- Cross member in the welded base of a battery cabinet that weighs 1,252 kg filled. It ties the two side beams together and supports the deck.
- Side beams: 3 mm steel, their inner faces 524 mm apart. Their lower inner edges are bends with an outside radius of 6 mm.
- Deck: 3 mm steel, its underside 35 mm above the base's lower edge. Three cable-tie slits in it open over the front edge of each cross member. Nothing may hang below the base's lower edge, as the cabinet is rolled over thresholds.
- Two are used, centred 420 and 775 mm behind the cabinet's front.
- Load: the shelves stand about 18 mm inboard of the feet, which tips the side beams inward. Allow 40 N·m at each end.
- Indoors, coated together with the base.
- 2,000 a year.

The space is a slot 524 long and 35 high, and the load is a bending couple from both ends. A flat bar would use little of that height. I fold a channel with its back down and its flanges up against the deck, so the weld closes it to a box.

The back is 60 wide and the flanges are the full 35. Even without the deck's help the section modulus is about 1.8 cm³, so 40 N·m gives 22 MPa, far below the 235 at which S235 yields. Strength would allow thinner sheet; I keep 3 mm because both neighbours are 3 mm and the welds then heat like thicknesses.

Two thousand a year don't need a tool. A laser-cut strip with two bends does it, with square ends that butt against the side beams and two drain holes. Only the back's ends don't touch: they face the beams' rounded edges, 0.8 mm off at the back's inner face and 6 mm at its outer, and the weld fills that groove flush.

The coating baths run in through the deck's cable-tie slits, and with the back down a channel without holes would keep up to 0.9 litres of them. So the back has two 10 mm holes on its centre line, one 20 mm from each end. They leave a section modulus of 1.76 cm³ there, which gives 23 MPa in the flanges' edges. The back itself carries 10 MPa, which a hole about triples at its rim, to 30; that is still far below 235.

CAD program (CadQuery, mm):

```python
"""Base channel, drawn upside down: the back's outer face is z = 0 and the flanges point down. x runs from side beam to side beam, from mid-length."""

import cadquery as cq

FLOOR_GAP, DECK, BASE_T = 41, 79, 3
BAY_HALF = 262  # half the gap between the side beams
CHANNEL_W = 60
DRAIN_D, DRAIN_END = 10, 20  # holes that drain the coating baths, and their distance from the ends

depth = DECK - BASE_T - FLOOR_GAP

# the inside radius is the sheet's thickness
inside = (
    cq.Workplane("XY", origin=(0, 0, -depth))
    .box(2 * BAY_HALF, CHANNEL_W - 2 * BASE_T, depth - BASE_T, centered=(True, True, False))
    .edges("|X and >Z")
    .fillet(BASE_T)
)

# on the back's centre line
drains = (
    cq.Workplane("XY")
    .pushPoints([(DRAIN_END - BAY_HALF, 0), (BAY_HALF - DRAIN_END, 0)])
    .circle(DRAIN_D / 2)
    .extrude(-depth)
)

beam = (
    cq.Workplane("XY", origin=(0, 0, -depth))
    .box(2 * BAY_HALF, CHANNEL_W, depth, centered=(True, True, False))
    .edges("|X and >Z")
    .fillet(2 * BASE_T)
    .cut(inside)
    .cut(drains)
)

result = beam
```
